This part closes the end of a small flooded outrunner motor and ties magnets, shaft and propeller together. Heights are from its inner face, which runs on the 12 mm flange of a plastic bush.

- The shaft has a shoulder at 0, 6 mm across, then a seat of 4.03 mm up to height 5.
- The magnet ring is a steel tube, 32 mm inside and 35 mm outside. Its end face lies at height 3.
- The propeller's hub rests at height 5. Two plastic pegs, 3 mm across and 4 mm long, reach down from it at radius 10.
- Beyond the seat the shaft has an M4 thread. A self-locking nut on it clamps hub and disc against the shoulder.
- Water and air must pass through to vents in the hub.

Peak torque is 0.5 N m and thrust about 40 N either way, at 3,600 rpm in sea water. Six per vehicle make 600 a year.

Concentricity matters most, so the spigot for the ring and the bore for the shaft are turned in one chucking from 6061-T6 bar.

The spigot is 31.96 mm across and 3 mm long, and the ring is bonded on it. At peak torque the bond carries 31 N over 300 mm², about 0.1 MPa. A 2 mm rim of 35 mm gives the ring's end a stop.

The 4 mm bore is pressed on the shaft's seat. Its lead-in is only 0.3 mm, because a larger one would eat into the shoulder: 11 mm² remain. They carry the nut's pull, not the thrust, which goes inward to the bush and outward through the nut to the shaft. Tightened to 0.8 N m beyond its own drag, the nut pulls about 1,000 N. That is some 90 MPa on the shoulder, a third of the alloy's yield of 276 MPa.

Four 3.2 mm holes lie at radius 10. Two take the pegs, at 25 N each, and the other two pass water and air. With four alike, the propeller fits in any quarter turn.

Hard anodising protects the face that rubs on the bush, and resists sea water. Half the film's thickness builds up on each face, and the sizes above hold after it. For a film of 0.03 mm the bore is therefore turned to 4.03 mm and the spigot to 31.93 mm.

The part in FreeCAD (millimetres):

```python
"""Rotor disc. z runs outward along the shaft; the inner face, height 0 in the brief, lies at z = 33."""

import FreeCAD as App
import Part
from FreeCAD import Vector

RING_D = 35
RING_BORE = 32
DISC_Z = 33
DISC_T = 5
PEG_R = 10
PEG_D = 3
SHAFT_M, DISC_LEAD_IN = 4, 0.3  # the step down to the thread leaves 11 mm2 of shoulder under the rotor
CHAMFER = 0.4


def section(*corners):
    """The half section of a round piece, through (diameter, z)."""
    points = [Vector(d / 2, 0, z) for d, z in corners]
    return Part.Face(Part.makePolygon(points + points[:1]))


def rotor_disc_section():
    step, top, spigot = DISC_Z + 3, DISC_Z + DISC_T, RING_BORE - 0.04
    return section(
        (SHAFT_M, DISC_Z + DISC_LEAD_IN),
        (SHAFT_M + 2 * DISC_LEAD_IN, DISC_Z),
        (spigot - 2 * CHAMFER, DISC_Z),
        (spigot, DISC_Z + CHAMFER),
        (spigot, step),
        (RING_D, step),
        (RING_D, top - CHAMFER),
        (RING_D - 2 * CHAMFER, top),
        (SHAFT_M, top),
    )


disc = rotor_disc_section().revolve(Vector(0, 0, 0), Vector(0, 0, 1), 360)

# two take the pegs, two pass air and water to the hub's vents
for x, y in ((PEG_R, 0), (0, PEG_R), (-PEG_R, 0), (0, -PEG_R)):
    disc = disc.cut(Part.makeCylinder((PEG_D + 0.2) / 2, DISC_T + 2, Vector(x, y, DISC_Z - 1)))

result = disc
Part.show(result)
```
